- Carries the eye lens of a microscope eyepiece and moves it along the axis to suit the user's sight: at least 4 dioptres either way, 0.625 mm each.
- Heights in mm from the eyepiece's seat, ring at zero.
- The eyepiece body has a 29.5 bore from 3.2 to 18.9, with three-start helical grooves: lead 7.5, 1.3 wide, 31 across their floor. Above it, a 36.4 recess is open at 21. Below the bore, a 31.4 relief reaches down to 1.2.
- A nylon-tipped 3 mm screw enters the bore at 16.6; its tip stands 13.5 from the axis. It gives drag and the upper stop.
- Lens: 24 across, 4 thick, rim from 27.5 to 31.5, put in from below and cemented.
- Turned by two fingers, read against a dot on the body.
- Two per instrument: 6,000 a year.

With a lead of 7.5 mm, a dioptre is 30 degrees of turn. Lens seat and helix must share one axis, so I turn the ring from 6061-T6 tube and anodise it.

The helix lies at 5 to 12 mm: 30.9 across, with 1.3 mm grooves at a 2.5 mm pitch. That leaves threads 1.2 wide, 0.1 less than the body's grooves. Above it the ring is necked to 27 mm, where the screw's tip rubs. When the ring rises by 3.1 mm, the end of the helix meets the screw. Going down, the 36 mm finger band, which begins at 22, meets the recess's floor at 18.9, again after 3.1 mm. So the range is 5 dioptres either way.

The lens slides up a 24.05 mm bore to a lip of 22 mm. At the neck the wall is still 1.5 mm. Twelve shallow ticks on the band mark one dioptre each. If they were all alike, the user could count dioptres but not find zero. So one tick is filled with white paint: the one that faces the dot when the ring stands midway between its stops, five ticks from either. That is done after assembly, because the helix can be entered at any of its three starts.

The part in build123d (millimetres):

```python
"""Dioptre ring."""

from typing import NamedTuple
from build123d import *

PLAY = 0.05
BREAK = 0.3


class Turned(NamedTuple):
    """Outside and inside as (diameter, z) from the bottom up; threads as (diameter, pitch, from, to)."""
    outside: list
    inside: list = []
    male: list = []
    female: list = []


def steps(z, *lengths):
    """Corner points from (diameter, up to z) cylinders and (diameter, diameter, up to z) cones."""
    points = []
    for *d, end in lengths:
        points += [p for p in ((d[0], z), (d[-1], end)) if p not in points[-1:]]
        z = end
    return points


def outline(points):
    """A face through corners (u, v) or (u, v, radius)."""
    face = Face(Wire.make_polygon([p[:2] for p in points]))
    for u, v, *radius in points:
        if radius:
            face = face.fillet_2d(radius[0], [face.vertices().sort_by_distance((u, v, 0))[0]])
    return face if face.normal_at().Z > 0 else -face


def block(x0, x1, y0, y1, z0, z1):
    return Solid.make_box(abs(x1 - x0), abs(y1 - y0), abs(z1 - z0), Plane((min(x0, x1), min(y0, y1), min(z0, z1))))


def rod(at, along, d, length, end_d=None):
    plane = Plane(at, z_dir=along)
    return Solid.make_cylinder(d / 2, length, plane) if end_d is None else Solid.make_cone(d / 2, end_d / 2, length, plane)


def section(part):
    """The closed (diameter, z) section of a turned piece, with its edges broken."""
    inside = part.inside or [(0, part.outside[0][1]), (0, part.outside[-1][1])]
    ring = [Vector(d / 2, z) for d, z in part.outside + inside[::-1]]
    points = []
    for k, (a, p, b) in enumerate(zip(ring[-1:] + ring, ring, ring[1:] + ring[:1])):
        square = (p - a).normalized().cross((b - p).normalized()).Z > 0.99
        roomy = min((p - a).length, (b - p).length) > 2.5 * BREAK and p.X > (0 if k < len(part.outside) else 5.2)
        points += [p + (q - p).normalized() * BREAK for q in (a, b)] if square and roomy else [p]
    return [(round(2 * p.X, 3), round(p.Y, 3)) for p in points]


def make_turned(part):
    with BuildPart() as piece:
        with BuildSketch(Plane.XZ):
            add(outline([(d / 2, z) for d, z in section(part)]))
        revolve(axis=Axis.Z)
    return piece.part


def cut(*tools):
    add(list(tools), mode=Mode.SUBTRACT)


def flute(count, d0, z0, d1, z1, width, depth=0.5):
    """Cuts shallow grooves, here the ticks, along a cone, between the axes."""
    a, b = (Vector(d / 2 + width / 2 - depth, 0, z) for d, z in ((d0, z0), (d1, z1)))
    cut(*(rod(a, b - a, width, (b - a).length).rotate(Axis.Z, (k + 0.5) * 360 / count) for k in range(count)))


HELIX_D = (29.5, 31)
HELIX_LEAD = 7.5
HELIX_STARTS = 3
HELIX_GROOVE = 1.3
DIOPTRE_Z = (5, 12)
BAND_Z = 22


class Grooves(NamedTuple):
    """From the diameter of a piece's land to that of their floor, between two heights; the first is at the height middle on +x."""
    land: float
    floor: float
    ends: tuple
    middle: float


RING_GROOVES = Grooves(HELIX_D[1] - 2 * PLAY, HELIX_D[0] - 4 * PLAY, DIOPTRE_Z, HELIX_LEAD / HELIX_STARTS / 2)
DIOPTRE = Turned(steps(DIOPTRE_Z[0], (RING_GROOVES.land, DIOPTRE_Z[1]), (27, BAND_Z), (36, 26), (33.5, 29), (29.5, 30.5), (31.5, 34)), steps(DIOPTRE_Z[0], (24.05, 31.5), (22, 32.5), (22, 24, 34)))
DIOPTRE_TICKS, DIOPTRE_TICK = 12, (1.5, 0.15)  # the one at zero is filled with white paint after assembly


def helix(grooves):
    """What the lathe takes out between a helix's threads."""
    (z0, z1), pitch, half = grooves.ends, HELIX_LEAD / HELIX_STARTS, HELIX_GROOVE / 2
    air = grooves.land + (grooves.land - grooves.floor) / 2
    inner, outer = sorted((air / 2, grooves.floor / 2))
    face = Plane.XZ * outline([(inner, -half), (outer, -half), (outer, half), (inner, half)])
    turn = Solid.sweep(face, Wire([Edge.make_helix(HELIX_LEAD, HELIX_LEAD, inner)]), is_frenet=True)
    copies = [Pos(0, 0, grooves.middle + k * pitch) * turn for k in range(int((z0 - grooves.middle) / pitch) - HELIX_STARTS, int((z1 - grooves.middle) / pitch) + 2)]
    return [solid for copy in copies for solid in (copy & block(-20, 20, -20, 20, z0 - 1, z1 + 1) or Compound()).solids()]


with BuildPart() as ring:
    add(make_turned(DIOPTRE))
    for groove in helix(RING_GROOVES):
        cut(groove)
    (d, z0), (_, z1) = DIOPTRE.outside[4:6]
    flute(DIOPTRE_TICKS, d, z0, d, z1, *DIOPTRE_TICK)

result = ring.part
```
